Cover the turning root of a robot thumb. Datum: x along the turning axis from the turntable's front face; y and z across it.

- Palm opening: 47.5 mm across.
- Turntable: radius 19.2, with M2 threads at (y, z) −6, −15.6; 6, −15.6; −6, 15.6. Below it a toothed wheel, radius 21.3, spans x −14.1 to −10.1.
- The thumb turns from −28° to 48°, from y toward z. Seen from the cover, a fixed housing that reaches x −7.2 then passes between 172° and 320°.
- The thumb's arm, z ±12.2, hinges about z at x 6, y 0. Lying toward +y, its underside is at x 2. A 5 mm wheel in its middle, radius 8.3, dips through the cover.
- A lead leaves at y 0, z 14.8.
- The bent thumb's heel needs room down to x −8.5 where y > 20.5, and where y > 5.5 with z > 9.2.

Knocks, 20 N presses; dry, visible; 300 a year.

It turns with the thumb in a round opening, so it starts as a shallow dome of 23.4 mm radius, 0.35 mm clear of the palm. Everything else is cut away for what moves. I mill it from 6061 plate with ball cutters, inside and out. The wall is 0.9 mm, since it only meets knocks and touches; beside the window the crown stays solid above a flat ceiling at x 0.6, up to 4.4 mm thick.

- The top has a flat bed at x 1.5, where the arm lies down with 0.5 mm to spare. A window clears the hinge and a slot the wheel.
- A 5.4 mm notch along the hinge lets the lead out.
- Under the thumb's heel the dome steps down to a closed apron at x −9, so the root stays covered there.
- From 130° to 324° its skirt ends at x −7, just over the fixed housing. Elsewhere a hem runs down to x −12.9 and hides the wheel's teeth.
- Three countersunk M2 screws hold it. Two shallow grooves cross the outside.

CAD program (CadQuery, mm):

```python
"""Thumb dome. The turntable's front face, x 0 in the brief, lies at x 26.8 here."""

import math
import cadquery as cq

CLEAR = {1.6: 1.8, 2: 2.4, 3: 3.4}
DOME_R, DOME_SKIRT, DOME_RIM, DOME_TOP, DOME_WALL = 23.4, 19.8, 23.5, 32.5, 0.9
DOME_CEILING = 27.4
DOME_APRON = 16.9
DOME_HEM, DOME_HEM_ANGLES = 13.9, (-36, 130)  # between these angles, clear of the worm's housing, a hem shuts the wheel's teeth in
TURNTABLE_X = (16.7, 26.8)
DOME_SEAM_Z, DOME_NOTCH, DOME_WINDOW_Y = 15.6, (2.7, -18.5, 17.6), (-8.8, 3.9)  # the notch along the hinge: half width and ends
DOME_SCREWS, DOME_SCREW_X = [(-6, -DOME_SEAM_Z), (6, -DOME_SEAM_Z), (-6, DOME_SEAM_Z)], 28.8
HEEL_Y, HEEL_Z, HEEL_SIDE = 5, 8.8, 20.1  # beyond them the dome steps down to a closed apron, for the heel of the bent thumb
ARM_HALF = 12.2
WORM_MODULE = 0.6
SWING_TEETH = 24
SWING_WHEEL_W = 5
WORM_PD = 6.8


def polar(radius, angle):
    return radius * math.cos(math.radians(angle)), radius * math.sin(math.radians(angle))


LEAD_ANGLE = math.degrees(math.asin(WORM_MODULE / WORM_PD))
WORM_LEAD = math.pi * WORM_MODULE / math.cos(math.radians(LEAD_ANGLE))
SWING_PITCH_R = SWING_TEETH * WORM_LEAD / math.tau
SWING_RIM_R = SWING_PITCH_R + 1.1


def across(x):
    """The workplane in (y, z) at that x."""
    return cq.Workplane("YZ", origin=(x, 0, 0))


def pocket(y0, y1, z0, z1, start, r=0):
    """A rectangle in (y, z), with corners of r, drawn along x from start to 40."""
    block = cq.Workplane("XY").box(40 - start, y1 - y0, z1 - z0, centered=False).translate((start, y0, z0))
    return block.edges("|X").fillet(r) if r else block


def countersink(at, d, depth):
    """The seat and clearance hole of an ISO 10642 screw whose head lies at that point and looks along x."""
    head, shank = 1.15 * d, CLEAR[d] / 2
    return (
        cq.Workplane("XY")
        .polyline([(-depth, 0), (-depth, shank), (shank - 1.12 * d, shank), (head - 1.12 * d, head), (6, head), (6, 0)])
        .close()
        .revolve(360, (0, 0, 0), (1, 0, 0))
        .translate(at)
    )


def cap(less):
    top = DOME_CEILING if less else DOME_TOP
    length, radius = DOME_TOP - DOME_RIM - less, DOME_R - less
    angle = math.acos((top - DOME_RIM) / length)
    return (
        cq.Workplane("XY")
        .moveTo(top, radius * math.sin(angle))
        .ellipseArc(length, radius, math.degrees(angle), 90)
        .lineTo(DOME_HEM, radius)
        .lineTo(DOME_HEM, 0)
        .lineTo(top, 0)
        .close()
        .revolve(360, (0, 0, 0), (1, 0, 0))
    )


def heel_room(more, start):
    y, z, side = HEEL_Y - more, HEEL_Z - more, HEEL_SIDE - more
    outer, inner = 5.4 + more, 6 - more
    return (
        across(start)
        .moveTo(side, -30)
        .lineTo(30, -30)
        .lineTo(30, 30)
        .lineTo(y, 30)
        .lineTo(y, z + outer)
        .tangentArcPoint((outer, -outer))
        .lineTo(side - inner, z)
        .tangentArcPoint((inner, -inner))
        .close()
        .extrude(40 - start)
    )


reach, wheel, floor = ARM_HALF + 0.3, SWING_WHEEL_W / 2 + 0.4, DOME_CEILING + DOME_WALL

dome = cap(0)

# the seams are shallow grooves in one piece
share = math.sqrt(1 - (DOME_SEAM_Z / (DOME_R + 0.85)) ** 2)
seam_x, seam_y = share * (DOME_TOP - DOME_RIM + 0.85), share * (DOME_R + 0.85)
seam = cq.Workplane("XY").moveTo(DOME_RIM, -seam_y).ellipseArc(seam_x, seam_y, -90, 90)
groove = cq.Workplane("YZ", origin=(DOME_RIM, -seam_y, 0)).circle(1).sweep(seam)
for way in (-1, 1):
    dome = dome.cut(groove.translate((0, 0, way * DOME_SEAM_Z)))

cavity = cap(DOME_WALL).cut(heel_room(DOME_WALL, DOME_APRON))
for y, z in DOME_SCREWS:
    land = (
        across(TURNTABLE_X[1])
        .center(1.25 * y, 1.25 * z)
        .slot2D(0.5 * math.hypot(y, z) + 2 * 2.3, 2 * 2.3, math.degrees(math.atan2(z, y)))
        .extrude(40 - TURNTABLE_X[1])
    )
    cavity = cavity.cut(land)
dome = dome.cut(cavity)

hem_gap = (
    across(0)
    .polyline([(0, 0), polar(40, DOME_HEM_ANGLES[1]), (-40, 0), (0, -40), polar(40, DOME_HEM_ANGLES[0])])
    .close()
    .extrude(DOME_SKIRT)
)
dome = dome.cut(hem_gap).cut(heel_room(0, DOME_APRON + DOME_WALL))

for y, z in DOME_SCREWS:
    dome = dome.cut(countersink((DOME_SCREW_X, y, z), 2, 3))

dome = (
    dome.cut(pocket(0, 30, -reach, reach, floor))  # the arm lies down in this bed
    .cut(pocket(*DOME_WINDOW_Y, -reach, reach, DOME_CEILING, 1.6))
    .cut(pocket(0, SWING_RIM_R, -wheel, wheel, DOME_CEILING, 1.6))
    .cut(pocket(-DOME_NOTCH[0], *DOME_NOTCH, TURNTABLE_X[1], 2.1))
)

result = dome
```
